This pin is the hinge of a powered knee. It also carries the magnet by which a fixed sensor reads the knee's angle.

Distances run along the axis, from the outer face of the shank's fork:
- 0 to 4 mm: outer fork plate, bored 15 mm, with M3 threads 13 mm to either side of the axis.
- 4 to 23 mm: the thigh's tongue, with two composite bushes of 15 mm bore.
- 23 to 30 mm: inner fork plate, bored 15 mm.
- 37.9 mm: face of the sensor's board. The magnet's face should lie about 3 mm from it.
- Magnet: a disc, 6 mm across and 2.5 mm thick, on the axis.

The magnet must turn with the fork, without slack. The tongue turns by up to 120° at every squat and can load the pin with 6 kN. The pin goes in from outside. Sweat and rain reach it. Yearly need: 40.

The magnet decides the material as much as the load does. Austenitic stainless 303 does not draw its field aside and turns cleanly, but the sulphur that makes it turn so well lets salty sweat pit it, and a pitted journal wears the bushes. The pin must therefore be made of 316 instead: it leaves the field alone too, resists sweat far better and yields only at about 205 MPa, though it turns more slowly.

The journal is 14.98 mm, a sliding fit in the 15 mm bores. With 6 kN at the middle of a 24.5 mm span it bends with 37 N m, or about 111 MPa. In truth the two bushes spread the load and it is less.

A head of 32 mm diameter and 2.5 mm thickness lies on the outer plate. Two M3 screws through it make the pin turn with the fork and keep it from sliding out. The head is just wide enough for their heads.

The journal is 35 mm long, so its tip ends 2.9 mm from the board. The magnet's pocket, 6.1 mm wide and 2.5 mm deep, leaves the disc flush. Pocket and journal are cut in one chucking, so the magnet runs true to the hinge.

CAD program (OpenSCAD, mm):

```openscad
// Knee pin. Its head is screwed to the fork, so that the magnet in its end turns with the shank.

$fn = 96;

CLEAR_3 = 3.4;
FORK_GAP = 19;
CHEEK_T = 4;
STRUT_T = 7;
KNEE_PIN = 15;
MAGNET_D = 6;
MAGNET_H = 2.5;
KNEE_PIN_HEAD = 32;
KNEE_PIN_HEAD_H = 2.5;
KNEE_PIN_TAIL = 5;
KNEE_PIN_SCREWS = [for (s = [-1, 1]) [s * 13, 0]];
HEAD_CHAMFER = 0.4;
END_CHAMFER = 1;
eps = 0.01;

KNEE_PIN_L = CHEEK_T + FORK_GAP + STRUT_T + KNEE_PIN_TAIL;
pin_r = KNEE_PIN / 2 - 0.01;
magnet_r = MAGNET_D / 2 + 0.05;

// Half the section of the pin, to revolve about z.
KNEE_PIN_PROFILE = [
    [0, -KNEE_PIN_HEAD_H],
    [KNEE_PIN_HEAD / 2 - HEAD_CHAMFER, -KNEE_PIN_HEAD_H],
    [KNEE_PIN_HEAD / 2, -KNEE_PIN_HEAD_H + HEAD_CHAMFER],
    [KNEE_PIN_HEAD / 2, 0],
    [pin_r, 0],
    [pin_r, KNEE_PIN_L - END_CHAMFER],
    [pin_r - END_CHAMFER, KNEE_PIN_L],
    [magnet_r, KNEE_PIN_L],
    [magnet_r, KNEE_PIN_L - MAGNET_H],
    [0, KNEE_PIN_L - MAGNET_H]
];

difference() {
    rotate_extrude() polygon(KNEE_PIN_PROFILE);
    for (p = KNEE_PIN_SCREWS)
        translate([p[0], p[1], -KNEE_PIN_HEAD_H - eps])
            cylinder(d = CLEAR_3, h = KNEE_PIN_HEAD_H + 2 * eps);
}
```
